- Small peg socket in the round housing of a toy gyroscope; 100,000 a year.
- Datum: the peg's axis, which points straight out from the wheel's spin axis. Radii are from the spin axis.
- Takes a plastic peg of 3.5 mm (±0.04), 4 mm long, with a key 1.3 mm wide that reaches 3.9 mm from the axis toward the rear. A child pushes it in and pulls it out many times.
- The rear shell offers two cheeks, 6.4 mm apart, with their tops 2.9 mm behind the axis. Its edge lies 5.3 mm behind the axis.
- The band closes over it from the front with a round-topped slot 6.3 mm wide. The band's inner face is at radius 34 mm and its skin at 35.7 mm. Ribs inside stop at radius 31 mm.
- A 3 mm rod must pass right through, to brake the wheel.

The socket has to grip a peg that comes out again, and must not come out with it. I mould it in ABS as an arch 6.2 mm wide and 5 mm long, which fills the band's slot.

The bore is slightly oval, 3.4 mm across and 3.54 mm the other way, so its cheeks pinch the 3.5 mm peg by 0.1 mm. The keyway opens one side of the bore and lets the cheeks spring apart, so the grip doesn't depend on crushing plastic. It reaches 4.1 mm and leaves a 1.2 mm wall at the rear edge.

Two ears widen the inner end to 9.4 mm. They rest on the rear shell's cheeks during assembly. Afterwards they sit behind the band's skirt, which the 6.3 mm slot doesn't let them through, so a pull on the peg can't draw the socket out. Bore and keyway run right through for the brake rod, and a 0.3 mm chamfer guides the peg in.

The part in CadQuery (millimetres):

```python
"""Keyhole socket."""

import cadquery as cq

RIB = 1.2
PIN_DRAFT = 0.6
PLAY = 0.1  # the unit of clearances
LEAD_IN = 0.3
KEY_W = 1.4
PRESS = 0.04  # here the oval bore's clearance over the peg, on the diameter along the keyway
SPRUNG = 0.1  # joints that come apart: a keyway or slit lets them spring, at about 1.2% of strain
STEP_Z = -5.3
SOCKET_FACE_R = 36
TAB_W = 3.4
KEYHOLE_W = 6.2
KEYHOLE_D = 3.6
KEYHOLE_REACH = 4
KEYHOLE_BACK_R = 31
KEYHOLE_EAR_W = 9.4
KEYHOLE_EAR_H = 2.5
FAR = 45  # well beyond the part, for cuts right through


def lead_in(diameter, size=LEAD_IN):
    """The chamfer at the mouth of a hole that runs down from z = 0."""
    height = size + PLAY
    cone = cq.Solid.makeCone(diameter / 2 - PLAY, diameter / 2 + size, height, pnt=cq.Vector(0, 0, -height))
    return cq.Workplane(obj=cone)


def keyhole(diameter, reach):
    """A plain bore with a keyway that reaches so far along y. It is slightly oval: its cheeks pinch the peg, and the keyway lets them spring apart."""
    peg = diameter - PLAY
    return (
        cq.Sketch()
        .ellipse((peg - SPRUNG) / 2, (peg + PRESS) / 2)
        .push([(0, reach / 2)])
        .rect(KEY_W, abs(reach))
        .reset()
        .clean()
        .vertices("<Y")
        .fillet(2 * PLAY)
        .reset()
    )


def make_keyhole_socket():
    """Its z runs outward along the peg's axis from its inner end, at radius 31 mm, and its y toward the front."""
    height = SOCKET_FACE_R - KEYHOLE_BACK_R
    body = (
        cq.Workplane("XY")
        .moveTo(KEYHOLE_W / 2, STEP_Z)
        .lineTo(KEYHOLE_W / 2, 0)
        .threePointArc((0, KEYHOLE_W / 2), (-KEYHOLE_W / 2, 0))
        .lineTo(-KEYHOLE_W / 2, STEP_Z)
        .close()
        .extrude(height, taper=PIN_DRAFT)
    )
    ears = (
        cq.Workplane("XY")
        .box(KEYHOLE_EAR_W, TAB_W, KEYHOLE_EAR_H, centered=(True, True, False))
        .translate((0, -RIB, 0))
    )
    # It is open right through, so that a rod can brake the flywheel's rim
    bore = cq.Workplane("XY").placeSketch(keyhole(KEYHOLE_D, -KEYHOLE_REACH - PLAY)).extrude(FAR)
    mouth = lead_in(KEYHOLE_D - PLAY).translate((0, 0, height))
    return body.union(ears).cut(bore).cut(mouth)


result = make_keyhole_socket()
```
